A drive link pushes and pulls a robot arm through this pin. Zero is the arm's mid-plane.

The arm carries two bearings with a 15 mm bore, from 12 to 19 mm on either side, with a sleeve between their inner rings. These rings are about 19 mm across. On the plus side the drive link's fitting rests on the outer inner ring. It has a 15.01 mm socket from 19 to 24.5 mm, and a countersunk M6 × 20 screw comes through it, with its head's top at 29 mm.

The screw must clamp fitting, rings and sleeve together. The pin goes in by hand from the minus side.

The link's force is 500 N, up to 1.4 kN if a wheel stalls, and acts 49 mm out on the plus side. 16 pins a year, light ones.

The force acts well outside the bearings. At the outer bearing's middle it bends the pin with 500 N × 33.5 mm = 17 N m, about 52 MPa with the thread's hole counted, and about 145 MPa when a wheel stalls. Aluminium 7075-T6 takes this at a third of steel's weight.

The pin is turned to 14.99 mm, so it slides through the bearings. A 19 mm head, 3 mm thick, bears on the inner ring alone. The other end stops at 24 mm, half a millimetre short of the socket's floor; the screw therefore clamps the stack and not the pin's end.

The M6 thread is 18 mm deep, and the screw reaches 15 mm into it. From the head side a 12 mm recess, 8 mm deep, removes metal that carries little.

The part in FreeCAD (millimetres):

```python
"""Eye pin."""

import math
import FreeCAD as App
import Part
from FreeCAD import Vector

PITCH = {3: 0.5, 4: 0.7, 5: 0.8, 6: 1.0}  # metric coarse
LEAD = 0.5  # lead-in chamfer
FIT = 0.01  # the journal is so much under size, so that it slides through its bearings
SHAFT_D = 15
SHOULDER_D = 19  # bears on a 6902's inner ring only
FORK_T, FORK_GAP = 4, 30  # they only set FORK_W here
FORK_W = FORK_GAP / 2 + FORK_T  # from the arm's mid-plane to the bearings' outer faces
CAP_T = 3
PIN_THREAD = 18
PIN_RECESS = (12, 8)
EYE_PIN_END = 24


def sink(part, d, depth, top):
    """A flat-bottomed hole, down from the height top."""
    return part.cut(Part.makeCylinder(d / 2, depth, Vector(0, 0, top - depth)))


def tapped(part, d, depth, top):
    """A blind tapped hole, drilled three pitches deeper."""
    part = sink(part, d, depth, top)
    return sink(part, d - PITCH[d], depth + 3 * PITCH[d], top)


def rims(part, *wanted):
    """The circular edges about Z with these (diameter, height)."""
    rings = [e for e in part.Edges if isinstance(e.Curve, Part.Circle) and math.hypot(e.Curve.Center.x, e.Curve.Center.y) < 1e-3]
    return [e for e in rings if any(abs(2 * e.Curve.Radius - d) < 1e-3 and abs(e.Curve.Center.z - z) < 1e-3 for d, z in wanted)]


head, end, journal = -FORK_W - CAP_T, EYE_PIN_END, SHAFT_D - FIT
shoulder = Part.makeCylinder(SHOULDER_D / 2, CAP_T, Vector(0, 0, head))
pin = shoulder.fuse(Part.makeCylinder(journal / 2, end - head, Vector(0, 0, head))).removeSplitter()
pin = pin.cut(Part.makeCylinder(PIN_RECESS[0] / 2, PIN_RECESS[1], Vector(0, 0, head)))
pin = pin.makeChamfer(LEAD, rims(pin, (SHOULDER_D, head), (journal, end)))
pin = tapped(pin, 6, PIN_THREAD, end)

result = pin
Part.show(result)
```
